Join a motor to a gear pump inside a valve block. All heights are from the motor's mounting face.

Both shafts are 8 mm and end in a tang 4 mm thick and 6 mm long. The motor's tang ends at 8.8 mm. The pump's comes from the other side and ends at 13.2, turned a quarter turn to the first. The space round them is a 12 mm bore, from the motor's spigot at 1.9 mm to a shaft seal at 23.

The torque is 1.2 N m in either direction at 3,200 rpm, with frequent reversals. Motor and pump are located separately, so their axes will not quite meet, and neither shaft may be pushed endways. The motor must lift off without tools reaching into the bore. 3,000 a year.

Crossed tangs suit a plain slug with a slot across each end. Each tang can slide along its own slot, so a small offset between the axes is taken up in both directions, and the motor simply pulls off.

The slug is 11.6 mm in diameter, which clears the 12 mm bore and leaves cheeks 3.75 mm thick beside the slots. The slots are 4.1 mm wide, 0.1 more than the tangs. Each is 6 mm deep, and with 4 mm of solid web between them the length is 16 mm. Both shafts then have 0.2 mm to spare at the slot floors, so neither is pushed.

The torque acts at the tangs' edges, roughly 1.2 N m / 6.9 mm = 175 N on small areas, and it reverses often. I therefore turn the slug from 42CrMo4, cut the slots and harden it. Chamfered rims help it into the bore.

CAD program (FreeCAD, mm):

```python
"""Coupling. z = 0 is its motor end, 3 mm above the motor's mounting face; z points to the pump."""

import FreeCAD as App
import Part
from FreeCAD import Vector

COUPLING_D = 11.6
COUPLING_L = 16
TANG_T = 4
TANG_L = 6
TANG_PLAY = 0.1


def solid(*profile):
    """Revolves (diameter, z) points about z, closed to the axis."""
    points = [(0, profile[0][1]), *profile, (0, profile[-1][1])]
    points.append(points[0])
    section = Part.Face(Part.makePolygon([Vector(d / 2, 0, z) for d, z in points]))
    return section.revolve(Vector(0, 0, 0), Vector(0, 0, 1), 360)


COUPLING_OUTSIDE = [(COUPLING_D - 0.8, 0), (COUPLING_D, 0.4), (COUPLING_D, COUPLING_L - 0.4), (COUPLING_D - 0.8, COUPLING_L)]

slot_w = TANG_T + TANG_PLAY
low_slot = Part.makeBox(slot_w, 2 * COUPLING_D, TANG_L, Vector(-slot_w / 2, -COUPLING_D, 0))
high_slot = Part.makeBox(2 * COUPLING_D, slot_w, TANG_L, Vector(-COUPLING_D, -slot_w / 2, COUPLING_L - TANG_L))

result = solid(*COUPLING_OUTSIDE).cut(low_slot).cut(high_slot).removeSplitter()
Part.show(result)
```
